This piece holds the fixed hinge of a drone-driven two-link chain on a bench bracket; one is needed a year, for indoor use. From the hinge axis, with x level and z up, the bracket's vertical face has two M6 threads at x = -32 and +8, z = 30, running along the hinge axis, and 40 mm screws are to hand; the bracket ends at z = 18. The hinge fork's flat top, 43 mm wide, lies at z = 16, from x = -18 to +1, with four M3 threads, 5 mm deep, at x = -14 and -4, 10 mm either side of the middle. Ahead of x = 1 a horn of the fork, 12 mm wide, rises to z = 23 at x = 16. The chain can put 14 N m about the hinge axis.

The 14 N m goes into the bracket as 14 / 0.04 = 350 N across each M6 screw, which a solid block takes easily. One block a year is milled from 6061 bar, 56 by 30 by 30 mm. Its 30 mm depth leaves 10 mm of each M6 screw in the bracket.

The underside is cut back to z = 16 as the fork's seat. That leaves a heel at x = -18.1, which sets the fork square and backs it up. A slot 16 mm wide, up to z = 25, clears the horn by 2 mm a side; it leaves 1.7 mm below one bench hole. Four counterbores, 7 mm deep from the top, sink the heads of M3 × 20 screws and let them use the fork's full 5 mm of thread.

CAD program (FreeCAD, mm):

```python
"""Anchor block."""

import FreeCAD as App
import Part
from FreeCAD import Vector

J1_Z = -24
CLEAR_M3 = 3.2
CLEAR_M6 = 6.6
PLATE = 2
THICK_PLATE = 4
MOUNT_TOP = 2
MOUNT_T = 4
CARRIER_Z = MOUNT_TOP - MOUNT_T - PLATE
YOKE_Z = CARRIER_Z - THICK_PLATE
FORK_W = 43
FORK_CORNER_R = 3.5
FOOT_TOP = YOKE_Z - J1_Z
FOOT_BACK = -18
FOOT_FRONT = 1
FOOT_HOLES = [(x, y) for x in (-14, -4) for y in (-10, 10)]
ANCHOR_W, ANCHOR_DEPTH, ANCHOR_TOP, ANCHOR_HEEL_Z, ANCHOR_X = 56, 30, 38, 8, -12
ANCHOR_BOLT_PITCH, ANCHOR_BOLT_Z = 40, 30
ANCHOR_BOLTS_X = [ANCHOR_X + side * ANCHOR_BOLT_PITCH / 2 for side in (-1, 1)]
ANCHOR_HEEL_X, ANCHOR_COUNTERBORE = FOOT_BACK - 0.1, 6
ANCHOR_SLOT_W, ANCHOR_SLOT_TOP, ANCHOR_SEAT_Z = 16, 25, 31  # room for the fork's horn and the link's rubber pad that stops against it; the fork screws' seat


part = Part.makeBox(ANCHOR_W, ANCHOR_DEPTH, ANCHOR_TOP - ANCHOR_HEEL_Z,
                    Vector(ANCHOR_X - ANCHOR_W / 2, -ANCHOR_DEPTH / 2, ANCHOR_HEEL_Z))
part = part.makeFillet(4, [e for e in part.Edges if e.BoundBox.YLength > 1])

# the fork lies against the heel that this leaves
part = part.cut(Part.makeBox(ANCHOR_W, FORK_W, FOOT_TOP, Vector(ANCHOR_HEEL_X, -FORK_W / 2, 0)))

slot = Part.makeBox(ANCHOR_W, ANCHOR_SLOT_W, ANCHOR_SLOT_TOP - FOOT_TOP,
                    Vector(FOOT_FRONT, -ANCHOR_SLOT_W / 2, FOOT_TOP))
slot = slot.makeFillet(FORK_CORNER_R, [e for e in slot.Edges if e.BoundBox.ZLength > 1])
part = part.cut(slot)

for x, y in FOOT_HOLES:
    part = part.cut(Part.makeCylinder(CLEAR_M3 / 2, ANCHOR_TOP - ANCHOR_HEEL_Z, Vector(x, y, ANCHOR_HEEL_Z)))
    part = part.cut(Part.makeCylinder(ANCHOR_COUNTERBORE / 2, ANCHOR_TOP - ANCHOR_SEAT_Z, Vector(x, y, ANCHOR_SEAT_Z)))

for x in ANCHOR_BOLTS_X:
    part = part.cut(Part.makeCylinder(CLEAR_M6 / 2, ANCHOR_DEPTH + 2,
                                      Vector(x, -ANCHOR_DEPTH / 2 - 1, ANCHOR_BOLT_Z), Vector(0, 1, 0)))

result = part.removeSplitter()
Part.show(result)
```
